Where the mains cord enters the foot of a floor lamp's sliding rod, it hangs in a loose loop and rubs with every change of height or direction. Give it a soft mouth.

The metal end piece has a seat 10 across. Counting from its lower face, the seat is 4 deep, followed by a groove 11 across from 4 to 6 deep, and then a bore of 8. The face itself is 18.5 across with a 1 mm edge radius. The cord is flat, 6.5 x 3.7, with a PVC sheath, and must slide through during assembly. The rod travels 292 and turns through 270 degrees.

Your piece should go in by hand without tools and stay in when the cord is tugged lightly. Dry rooms. 20,000 a year.

The cord needs something softer than the metal, and a push fit needs something that gives. A moulded thermoplastic elastomer does both.

The shank is 9.9 across, 0.05 clear a side in the seat. Its barb measures 10.8, so it is squeezed by 0.4 a side on the way in and opens again in the 11 groove. The barb's edge lies 4.3 from the flange, 0.3 behind the groove's edge, so it is sure to snap. From there the nose tapers to 9.3 at 5.7, which guides it in and ends just short of the groove's floor.

The bore is 7.5, for a cord 6.5 wide. That leaves a wall of 1.2 in the shank, thin enough to fold a little as the barb passes.

The flange is 13 across and 1 thick, and covers the edge of the seat. The bore's mouth is rounded with a full 1 mm radius, since that is where the hanging cord bends and rubs. How hard a tug it resists is to be tested.

The part in CadQuery (millimetres):

```python
"""Cord bushing. Its barb snaps into the metal end piece's groove; the flange stands on z = 0, that piece's lower face. Drawn upside down: z points down in the lamp."""

import cadquery as cq

CORD_BORE = 7.5
BUSHING_D, BUSHING_SEAT_L, BUSHING_FLANGE_D, BUSHING_FLANGE_T = 10, 6, 13, 1
GROOVE_W = 2
BARB = 0.4

r, bore, flange = BUSHING_D / 2 - 0.05, CORD_BORE / 2, BUSHING_FLANGE_D / 2
catch, tip = GROOVE_W - BUSHING_SEAT_L - 0.2, 0.3 - BUSHING_SEAT_L

bushing = (
    cq.Workplane("XZ")
    .moveTo(r, 0)
    .lineTo(r, catch)
    .lineTo(BUSHING_D / 2 + BARB, catch - 0.1)
    .lineTo(r - 0.3, tip)
    .lineTo(bore, tip)
    .lineTo(bore, BUSHING_FLANGE_T - 1)
    .tangentArcPoint((bore + 1, BUSHING_FLANGE_T), relative=False)
    .lineTo(flange - 0.5, BUSHING_FLANGE_T)
    .tangentArcPoint((flange, BUSHING_FLANGE_T - 0.5), relative=False)
    .lineTo(flange, 0)
    .close()
    .revolve(360, (0, 0, 0), (0, 1, 0))
)

result = bushing
```
